Design the output gear of a robot's main joint, 4,000 a year, which carries the next link, passes its cables through the middle and transmits up to 1,300 N m in oil. Levels run inward from the link's face: the link has a 120.04 mm bore 5 mm deep and ten 11 mm holes on a 94 mm circle; a seal collar of 119.95 mm bore sits at 0.5 to 18, a crossed roller bearing of 120 mm bore at 18 to 43, and an 80 mm shaft seal at 124 to 134, with cable liners 65.55 mm in outside diameter inside. The driving pinion (module 2, 15 teeth, shift +0.4) lies 148 mm away at 50 to 103; its flanks lean 0.8° each, thick end inward, and it slides 3 mm each way to take out play. The teeth must stay between 52 and 100, and the whole part short of 143.

Gear and axle are one forging in 16MnCr5, so no joint between them has to carry the 1,300 N m.

The centre distance gives 133 teeth. They taper by 0.8° a flank, thick toward the link, to match the sliding pinion. They are 46 mm long, from 53.5 to 99.5. The tooth force is 1,300 / 0.133 = 9.8 kN, which bears about 1,330 MPa on the flanks; half the length would bring 1,880 MPa.

A recess 15 mm deep on each side, between radii of 79 and 116 mm, saves about 5.7 kg and leaves a 16 mm web.

The axle is 120.01 mm for link, collar and bearing, with a 140 mm shoulder at 43. Its tail is 80 mm and ends in a cone that leads it through the seal. The bore is 66 mm. Ten M10 threads take the link.

The wheel is turned, hobbed and case-hardened, then ground where bearing and seal run.

CAD program (CadQuery, mm):

```python
"""Main wheel."""

import math
import cadquery as cq

WEDGE = 0.8
WEDGE_PLAY = 0.005
SEAT = 0.01  # interference of pressed bearing rings
PILOT = 5
COLLAR = 18

module, teeth, shift, start, end = 2, 133, -0.4, 53.5, 99.5
bearing_bore, bearing_width = 120, 25
outer_seal, tail = 140, 80
cable_bore = 66
axle_end = 137
web_inner, web_outer, web_depth = 79, 116, 15
bolt, bolt_circle, bolt_count = 10, 94, 10


def polar(r, angle):
    return r * math.cos(math.radians(angle)), r * math.sin(math.radians(angle))


def thinning(z):
    """What is taken off a tooth's thickness at that level. Each flank of a wedge tooth leans by the gear's wedge angle."""
    return WEDGE_PLAY + (2 * z - start - end) * math.tan(math.radians(WEDGE))


def flank(thin):
    """An involute flank of 20 degrees from root to tip: (radius, degrees from the tooth's middle)."""
    angle, pitch = math.radians(20), module * teeth / 2
    base, root, tip = pitch * math.cos(angle), pitch + module * (shift - 1.25), pitch + module * (shift + 1)
    half = (math.pi / 2 + 2 * shift * math.tan(angle) - thin) / teeth + math.tan(angle) - angle
    low, high = (math.sqrt(max(r / base, 1.0005) ** 2 - 1) for r in (root + 0.1 * module, tip))
    rolls = [math.sqrt(low ** 2 + (high ** 2 - low ** 2) * f) for f in (0, 0.35, 1)]
    points = [(base * math.hypot(1, t), math.degrees(half - t + math.atan(t))) for t in rolls]
    return [(root, points[0][1] + math.degrees(0.04 * module / root))] + points[1:]


def tooth_outline(z):
    side, step, edges = flank(thinning(z) / module), 360 / teeth, []
    for k in range(teeth):
        up, down = ([cq.Vector(*polar(r, k * step + hand * a), z) for r, a in side] for hand in (-1, 1))
        following = cq.Vector(*polar(side[0][0], (k + 1) * step - side[0][1]), z)
        edges += [
            cq.Edge.makeThreePointArc(*up),
            cq.Edge.makeLine(up[-1], down[-1]),
            cq.Edge.makeThreePointArc(*down[::-1]),
            cq.Edge.makeLine(down[0], following),
        ]
    return cq.Wire.assembleEdges(edges)


def revolved(points):
    return cq.Workplane("XZ").polyline(points).close().revolve(360, (0, 0, 0), (0, 1, 0))


# A cone on its tail leads it through the inner seal.
seat = COLLAR + bearing_width
r_bearing, r_seal, r_tail = (bearing_bore + SEAT) / 2, outer_seal / 2, tail / 2
r_blank = module * (teeth / 2 + shift - 1.75)
axle = revolved([
    (0, -PILOT),
    (r_bearing - 1, -PILOT),
    (r_bearing, -PILOT + 1),
    (r_bearing, seat),
    (r_seal - 1, seat),
    (r_seal, seat + 1),
    (r_seal, start),
    (r_blank, start),
    (r_blank, end),
    (r_tail, end),
    (r_tail, axle_end - 6),
    (r_tail - 2.25, axle_end),
    (0, axle_end),
])

toothing = cq.Solid.makeLoft([tooth_outline(start), tooth_outline(end)], True)

r_bore = cable_bore / 2
bore = revolved([
    (0, -PILOT),
    (r_bore + 1, -PILOT),
    (r_bore, -PILOT + 1),
    (r_bore, axle_end - 1),
    (r_bore + 1, axle_end),
    (0, axle_end),
])

wheel = axle.union(cq.Workplane(obj=toothing)).cut(bore)

# web
stock = 2.5
for level, sense, floor in ((start, 1, ">Z"), (end, -1, "<Z")):
    recess = revolved([
        (web_inner - 3, level - sense * stock),
        (web_outer + 3, level - sense * stock),
        (web_outer, level + sense * web_depth),
        (web_inner, level + sense * web_depth),
    ])
    wheel = wheel.cut(recess.faces(floor).edges().fillet(3))

# output screws
thread_pitch = 1.5
depth = 2 * bolt + 2
r_pilot = (bolt - thread_pitch) / 2
drilled = depth + 2 * thread_pitch
tap = revolved([
    (0, 0),
    (bolt / 2, 0),
    (bolt / 2, depth),
    (r_pilot, depth),
    (r_pilot, drilled),
    (0, drilled + r_pilot * math.tan(math.radians(31))),
]).val()
screws = (
    cq.Workplane("XY", origin=(0, 0, -PILOT))
    .polarArray(bolt_circle / 2, 0, 360, bolt_count)
    .eachpoint(lambda loc: tap.moved(loc), useLocalCoordinates=True)
)

result = wheel.cut(screws)
```
